A robot's electronics, about 5 kg in all, share one carrier on six rubber mounts with M6 threads, at x ±220 and y 80, 195 and 310 mm, whose tops are 20 mm above the deck. It must hold, by M4 screws worked from above, a computer (holes 192 x 100), a locating station (162 x 80), two converters (162 x 48 each), a network switch (132 x 112), an inertial unit (two holes, 48 apart) and a top-hat rail (two, 146 apart), and a circuit board on M3 spacers at 110 x 90. Posts stand 499 mm apart at its sides, the battery lifts out ahead of y -40, control cables rise from below at x 14 to 34, y 110 to 130, and landings reach 2 g.

Everything sits on one flat plate, so the electronics can be wired on the bench and lowered in whole. It is 480 x 410 mm: 9.5 mm clear of the posts on each side, and its front edge at y -10 leaves 30 mm to the battery.

Aluminium 3 mm thick is stiff enough. It weighs 1.5 kg itself, which makes 64 N with the electronics. Taken as a strip across the 440 mm between mounts, it bends by about 1.1 mm under that, and by 2.2 mm at 2 g; the opening adds about a tenth. There are 20 mm free below.

Nobody can reach a nut under the plate once it is in. So 24 holes of 5.4 mm take pressed-in M4 nuts, and four of 4.2 mm take the board's spacers. Six 6.6 mm holes are for the mounts.

A 60 x 110 mm opening with 20 mm corners lets the cables up between the units. The plate is only laser-cut; it has no bends.

The part in build123d (millimetres):

```python
"""Equipment plate; z = 0 is its underside, which lies on the mounts, 20 mm above the deck."""

from build123d import *

SIDES = (1, -1)  # left, right
SHEET = 3
CLEAR = {3: 3.4, 4: 4.5, 5: 5.5, 6: 6.6, 8: 9, 10: 11}  # clearance holes, ISO 273
CLINCH = {4: (5.4, 7.9, 2), 5: (6.4, 8.7, 2), 6: (8.7, 11, 4)}  # clinch nuts: shank, body, height
DECK_SCREW_X = 220
POWER_TRAY_Y = 125
MOUNTS = [(s * DECK_SCREW_X, 80 + 115 * k) for s in SIDES for k in range(3)]
SHELF_W, SHELF_FRONT, SHELF_REAR, SHELF_HOLE, SHELF_HOLE_AT = 480, -10, 400, (60, 110), (15, 90)
SHELF_UNITS = {
    "Computer": ((180, 120, 60), (-100, 330), 4, 1),
    "Locating station": ((150, 100, 40), (-110, 205), 3, 1),
    "Converter 24 V": ((150, 68, 38), (-115, 108), 4, 1),
    "Converter 12 V": ((150, 68, 38), (-115, 30), 4, 1),
    "Ethernet switch": ((120, 132, 30), (125, 328), 7, -1),
    "Inertial unit": ((36, 40, 20), (8, 205), 1, 1),
}
TRAY_UNITS = {"Motor controller": ((130, 170, 55), (0, POWER_TRAY_Y), 5, 0)}
SWITCHGEAR_X = 268  # fuses, relays and the contactor stand on the deck beside the battery, not on this plate
DECK_UNITS = {
    "Main fuse": ((50, 60, 35), (-SWITCHGEAR_X, -256), 2, 1),
    "Supply fuse": ((50, 36, 25), (-SWITCHGEAR_X, -203), 2, 1),
    "Contactor": ((50, 60, 70), (-SWITCHGEAR_X, -150), 2, 0),
    "Pre-charge fuse": ((50, 52, 25), (-SWITCHGEAR_X, -89), 3, 1),
    "Pre-charge relay": ((50, 52, 30), (-SWITCHGEAR_X, -32), 3, -1),
    "Charge fuse": ((50, 36, 25), (SWITCHGEAR_X, -195), 2, -1),
    "Charge relay": ((50, 60, 45), (SWITCHGEAR_X, -80), 3, -1),
}
EAR = 12
CONTROL_BOARD_AT = (125, 200)
CONTROL_BOARD_HOLES = [(x * 55, y * 45) for x in (-1, 1) for y in (-1, 1)]
RAIL_AT = (135, 40)
RAIL_SCREWS = 146


def grid(w, h):
    return [(x * w / 2, y * h / 2) for x in (-1, 1) for y in (-1, 1)]


def about(centre, points):
    return [(centre[0] + x, centre[1] + y) for x, y in points]


def holes(places, d):
    """Round holes in a sketch, for subtracting."""
    with BuildSketch() as pattern:
        with Locations(*places):
            Circle(d / 2)
    return pattern.sketch


def unit_screws(size):
    """Where a cased unit's ears are screwed down: four screws, or two if it is small."""
    length, width, _ = size
    return grid(length + EAR, width - 20) if width > 60 else [(x * (length + EAR) / 2, 0) for x in (-1, 1)]


TRAY_NUTS, SHELF_NUTS, DECK_STUDS = [[p for size, place, *_ in units.values() for p in about(place, unit_screws(size))] for units in (TRAY_UNITS, SHELF_UNITS, DECK_UNITS)]
RAIL_NUTS = about(RAIL_AT, [(x * RAIL_SCREWS / 2, 0) for x in (-1, 1)])


def shelf_hole(grow):
    with BuildSketch() as hole:
        RectangleRounded(SHELF_HOLE[0] + 2 * grow, SHELF_HOLE[1] + 2 * grow, 20 + grow)
    return hole.sketch


with BuildPart() as plate:
    with BuildSketch():
        with Locations((0, (SHELF_FRONT + SHELF_REAR) / 2)):
            RectangleRounded(SHELF_W, SHELF_REAR - SHELF_FRONT, 10)
        add(Pos(*SHELF_HOLE_AT) * shelf_hole(0), mode=Mode.SUBTRACT)
        add(holes(MOUNTS, CLEAR[6]), mode=Mode.SUBTRACT)
        add(holes(SHELF_NUTS + RAIL_NUTS, CLINCH[4][0]), mode=Mode.SUBTRACT)
        add(holes(about(CONTROL_BOARD_AT, CONTROL_BOARD_HOLES), 4.2), mode=Mode.SUBTRACT)
    extrude(amount=SHEET)

result = plate.part
```
